The front fork of a children's scooter is 2.5 mm mild steel sheet bent to an upside-down U, 33 mm wide inside, with bends of 2.5 mm inside radius. Its front edge needs a piece that keeps the corners square when a landing sends 1,000 N up the legs or the wheel is knocked sideways. Measured down from the underside of the crown, the legs run straight for 39 mm, while the tyre turns through the same plane, with its top 7.5 mm down and its full width of 23 mm from 17 mm down; it is ridden in wet and grit, and 60,000 are needed a year.

A flat plate between the legs braces both corners at once. I blank it from 2 mm mild steel, the same metal as the fork, so that it welds without trouble. It is 33 mm wide and 35.5 mm high, which keeps it on the straight part of the legs, and its upper corners are rounded by 2.5 mm to sit in the bends.

The tyre decides the rest. An arch 25 mm wide with a round top leaves 1 mm on each side of the tyre and 4 mm above it. That leaves a 3.5 mm strip under the crown and a 4 mm leg down each side, which stiffen the sheet's edge as a welded flange would. The side gap is tight: weld pull and paint must not close it. The lower tips are rounded by 1 mm.

The model, in CadQuery:

```python
"""Fork apron. Heights run along y from the top of the crown, FORK_T above its underside."""

import cadquery as cq

FORK_T = 2.5
FORK_IN = 16.5
FORK_BEND_R = 2.5
APRON_T, APRON_H, APRON_ARCH = 2, 38, 25

arch = (
    cq.Workplane("XY", origin=(0, -APRON_H, 0))
    .slot2D(2 * (APRON_H - FORK_T - 3.5), APRON_ARCH, 90)
    .extrude(APRON_T)
)

apron = (
    cq.Workplane("XY", origin=(0, -APRON_H, 0))
    .box(2 * FORK_IN, APRON_H - FORK_T, APRON_T, centered=(True, False, False))
    .edges("|Z and >Y")
    .fillet(FORK_BEND_R)
    .cut(arch)
    .edges("|Z and <Y")
    .fillet(1)
)

result = apron
```
